At each end of an induction motor's rotor, a ring has to join 22 copper bars electrically, and with two per motor 1,200 are needed a year. The bars are 4 mm in diameter, stand on a 50.4 mm circle, project 8 mm from the 55.4 mm core and are silver-brazed into the ring; a 40.04 mm shaft passes through, and a steel balance ring sits against the outer face. The four-pole motor turns at 30,000 rpm, and the finished rotor is pushed through a 56 mm stator bore.

The ring must conduct well and still hold together at 30,000 rpm after brazing. Its own mass pulls it apart with 8,900 × 3,142² × (0.0277³ − 0.02015³) / 3 × 0.008 = 3.1 kN. Across a bar hole only 3.45 × 8 = 27.6 mm² remains, so the stress there is about 111 MPa if the bar carries nothing. Pure copper softened by the brazing heat would yield, so I use CuCr1Zr.

- **Section:** with 22 bars and four poles the ring carries about 1.8 times a bar's current. Its narrowest section has 2.2 times a bar's area, so it runs no hotter than the bars.
- **Outside:** 55.4 mm, flush with the core, so it passes the stator.
- **Bar holes:** 4.1 mm, right through. This leaves 0.05 mm all round for the braze to creep into.
- **Bore:** 40.3 mm, clear of the shaft.

It is bored from thick-walled tube, parted and faced. Only 0.45 mm of metal stays outside each bar hole, and a drill would bulge it. So the holes are drilled while the outside still stands at 58 mm, and the outside is turned to 55.4 mm last, with light cuts.

CAD program (FreeCAD, mm):

```python
"""End ring."""

import FreeCAD as App
import Part
from FreeCAD import Vector

EDGE = 0.3
ROTOR_BORE = 40
STATOR_BORE = 56
AIR_GAP = 0.3
BARS = 22
BAR_D = 4
BAR_CIRCLE = 50.4
END_RING_L = 8
ROTOR_D = STATOR_BORE - 2 * AIR_GAP

outside = ROTOR_D / 2
bore = (ROTOR_BORE + 0.3) / 2
section = Part.makePolygon([
    Vector(outside, 0, 0),
    Vector(outside, 0, END_RING_L),
    Vector(bore + EDGE, 0, END_RING_L),
    Vector(bore, 0, END_RING_L - EDGE),
    Vector(bore, 0, EDGE),
    Vector(bore + EDGE, 0, 0),
    Vector(outside, 0, 0),
])
ring = Part.Face(section).revolve(Vector(0, 0, 0), Vector(0, 0, 1), 360)

bar_holes = []
for k in range(BARS):
    hole = Part.makeCylinder((BAR_D + 0.1) / 2, END_RING_L + 2, Vector(BAR_CIRCLE / 2, 0, -1))
    hole.rotate(Vector(0, 0, 0), Vector(0, 0, 1), 360 * k / BARS)
    bar_holes.append(hole)

result = ring.cut(bar_holes)
Part.show(result)
```
